When a drone lands hard, its splayed legs push the two skids apart. One member between the skids must hold them.

- Skid axes: 620 mm apart, 15 mm above the ground.
- A fitting on each skid has a level socket that faces inward, from 9 to 34 mm from the skid's axis. It can be bored for anything up to 10 mm.
- A 3 mm cross pin passes through each socket, 22 mm from the skid's axis.
- Four legs, each leaning 27° from the vertical, carry 395 N each in the worst landing.
- Wet grass and mud.
- As light as possible; 80 a year.

Each leg pushes outward with 395 × tan 27° = 201 N. Two legs stand on each skid, so the brace pulls with about 400 N.

A straight tube does this. I saw it from drawn 6061, 9.525 mm outside with a 1.2 mm wall, a stock size that goes into the fittings. At the pin hole 24 mm² remain, which makes 17 MPa. The pin bears on the two walls with 400 / (2 × 3 × 1.2) = 56 MPa. Both are low.

The length is 602 mm, so the ends reach the floors of the sockets. The 3 mm holes are 576 mm apart, 13 mm from each end, which leaves enough metal behind the pins. The tube is left bare, as 6061 stands up well to wet grass.

CAD program (FreeCAD, mm):

```python
"""Brace, drawn upright: z runs from skid to skid, and the origin lies midway between the skids' axes."""

import FreeCAD as App
import Part
from FreeCAD import Vector

SIDES = (-1, 1)
RAIL_WALL = 1.2
TRACK = 620
BRACE_D = 9.525
TEE_FLOOR = 9
TEE_PIN_X = 22
PIN_D = 3
BRACE_L = TRACK - 2 * TEE_FLOOR

base = Vector(0, 0, -BRACE_L / 2)
brace = Part.makeCylinder(BRACE_D / 2, BRACE_L, base)
brace = brace.cut(Part.makeCylinder(BRACE_D / 2 - RAIL_WALL, BRACE_L, base))
for s in SIDES:
    start = Vector(0, -BRACE_D, s * (TRACK / 2 - TEE_PIN_X))
    brace = brace.cut(Part.makeCylinder(PIN_D / 2, 2 * BRACE_D, start, Vector(0, 1, 0)))

result = brace
Part.show(result)
```
